- Holds one upright 2.5-inch drive in a server bay and carries its lever and release button.
- Datum: bay centre (x), cage front (y), frame underside (z).
- Bay: 16.5 pitch, 75.6 high. Guides at top and bottom start at x 4.7, from y 18 to 94, 1.8 high.
- Drive: 15 x 69.85 x 100.45, rear at y 115.5. M3 holes above and below at x -4.5, y 24.9 and 101.5; screws 4 long, heads 5 x 0.8.
- Lever: 13.2 wide, 2 mm pin at y 3, z 69; opens 46°. Its lug, 8 wide, then slopes from y 7.6, z 67.5 to y 10.5, z 72.8.
- Button: 10.2 wide, 2 mm pin at y 8.3, z 18.6; 4 mm coil spring behind it at z 9.5.
- Earthing shield, 0.2 thick, behind the front and forward along both sides to y 2.5; z 21 to 71, 16.5 wide outside, bends 0.8 inside; hole 2.4 at z 67.5.
- Light pipe: 1.9 x 1.5, along the underside; at y 12.6 to 14.6 it turns up behind the front, to z 28.8.
- Cooling air passes through the front.
- Plugging load: 60 N through the lever pin.
- Flame-retardant; 1.6 million a year.

At 1.6 million a year, one moulding should hold the rails, hinges and spring seat together. I use 30% glass-filled PBT in a flame-retardant V0 grade, because the walls beside the lever are only about 1.1 mm. The 60 N load presses on them with 60 / (2 x 1.1 x 2) = 14 MPa.

The frame is 16 x 75 mm, leaving 0.5 mm between neighbours, which the sides of their shields take up, and 0.3 above and below. Two 2.5 mm rails leave 70 mm for the drive. They stop at x 4.5, so they run 0.2 mm beside the bay's guides. Screw seats are sunk 1.1 mm to hide the 0.8 mm heads.

A 1.5 mm bulkhead joins the rails and has two air windows 11 mm wide. In front it has a spigot for the button spring and a wedge that the opened lever's lug rests on. Behind, a 2.5 mm peg grips the shield and ends 0.15 mm from the drive, so the shield cannot work off. The light pipe lies in a groove 1.55 mm deep.

The model, in CadQuery:

```python
"""Carrier frame."""

import cadquery as cq

SIDES = (-1, 1)
CARRIER_W = 16
CARRIER_H = 75
DRIVE, DRIVE_END = (15, 100.45, 69.85), 115.5  # 2.5-inch drive, M3 side holes at 14 and 90.6
DRIVE_HOLES = [(3 - DRIVE[0] / 2, DRIVE_END - y) for y in (14, 90.6)]
RAIL_T, RAIL_EDGE, RAIL_END, NOSE, BULKHEAD = 2.5, 4.5, 110, -2, (10.5, 12)
LEVER_PIVOT = (3, 69)
LEVER_TIP = 14.8
BUTTON_PIVOT = (8.3, 18.6)
COIL_Z = 9.5
LUG_W = 8
PIN_D = 2
SHIELD_PEG = 67.5
PIPE_Y = 12.6
DRAFT = 0.6

half, top, back = CARRIER_W / 2, CARRIER_H, BULKHEAD[1]


def block(x0, x1, y0, y1, z0, z1):
    return cq.Workplane("XY", origin=(x0, y0, z0)).box(x1 - x0, y1 - y0, z1 - z0, centered=False)


def drafted_both(y1, z0, z1):
    """Drafted both ways from a parting in the middle."""
    return (
        cq.Workplane("YZ", origin=(0, NOSE - 1, z0))
        .rect(y1 - NOSE + 1, z1 - z0, centered=False)
        .extrude(half, both=True, taper=DRAFT)
    )


def bezel_pocket():
    """The room of the button and, above it, of the lever."""
    depth = BULKHEAD[0] - NOSE
    button = (
        cq.Workplane("XZ", origin=(-5.5, NOSE, 2.7))
        .rect(11, top + 1 - 2.7, centered=False)
        .extrude(-depth, taper=DRAFT)
    )
    # the lever's sloping shoulders run on down to a point inside the button's room
    shoulder = LEVER_TIP - 0.3
    point = shoulder - 6.9 * 1.2 / 1.4
    lever = (
        cq.Workplane("XZ", origin=(0, NOSE, 0))
        .polyline([(0, point), (6.9, shoulder), (6.9, top + 1), (-6.9, top + 1), (-6.9, shoulder)])
        .close()
        .extrude(-depth, taper=DRAFT)
    )
    return button.union(lever)


# bulkhead and rails
frame = (
    drafted_both(back, 0, top)
    .union(drafted_both(RAIL_END, 0, RAIL_T))
    .union(drafted_both(RAIL_END, top - RAIL_T, top))
    .intersect(block(-half, half, NOSE, RAIL_END, 0, top).edges("|Y").fillet(1.2))
    .cut(block(RAIL_EDGE, half, back + 3, RAIL_END, 0, top))
    .cut(block(-half, half, NOSE, 0, 17.5, top))
)

for pivot, d in ((LEVER_PIVOT, PIN_D + 0.3), (BUTTON_PIVOT, PIN_D)):
    frame = frame.cut(cq.Workplane("YZ").center(*pivot).circle(d / 2).extrude(half, both=True))

frame = frame.cut(bezel_pocket())
for z0, z1 in ((25, 43), (45, 61)):
    frame = frame.cut(block(-5.5, 5.5, *BULKHEAD, z0, z1))

for s in SIDES:
    frame = frame.cut(
        cq.Workplane("XY", origin=(0, 0, 19))
        .polyline([(s * half, back - 0.6), (s * half, back), (s * (half - 0.6), back)])
        .close()
        .extrude(top - RAIL_T - 0.5 - 19)
    )

frame = frame.union(cq.Workplane("XZ", origin=(0, BULKHEAD[0], COIL_Z)).circle(2.6 / 2).extrude(2))

# the open lever's lug lies on this
frame = frame.union(
    cq.Workplane("YZ")
    .polyline([(BULKHEAD[0], 72.7), (8.2, 68.45), (BULKHEAD[0], 68.45)])
    .close()
    .extrude(LUG_W / 2, both=True)
)

# the shield bites on it, and the drive traps it there
frame = frame.union(cq.Workplane("XZ", origin=(0, back - 1, SHIELD_PEG)).circle(2.5 / 2).extrude(-3.9))

frame = frame.cut(cq.Workplane("XY").pushPoints(DRIVE_HOLES).circle(3.2 / 2).extrude(top))
for face, way in ((0, 1), (top, -1)):
    frame = frame.cut(
        cq.Workplane("XY", origin=(0, 0, face)).pushPoints(DRIVE_HOLES).circle(5.3 / 2).extrude(way * 1.1)
    )

frame = frame.cut(block(0, 2, PIPE_Y, RAIL_END, 0, 1.55))  # light pipe's groove
frame = frame.cut(block(0, 2, PIPE_Y, PIPE_Y + 2, 0, RAIL_T))

result = frame
```
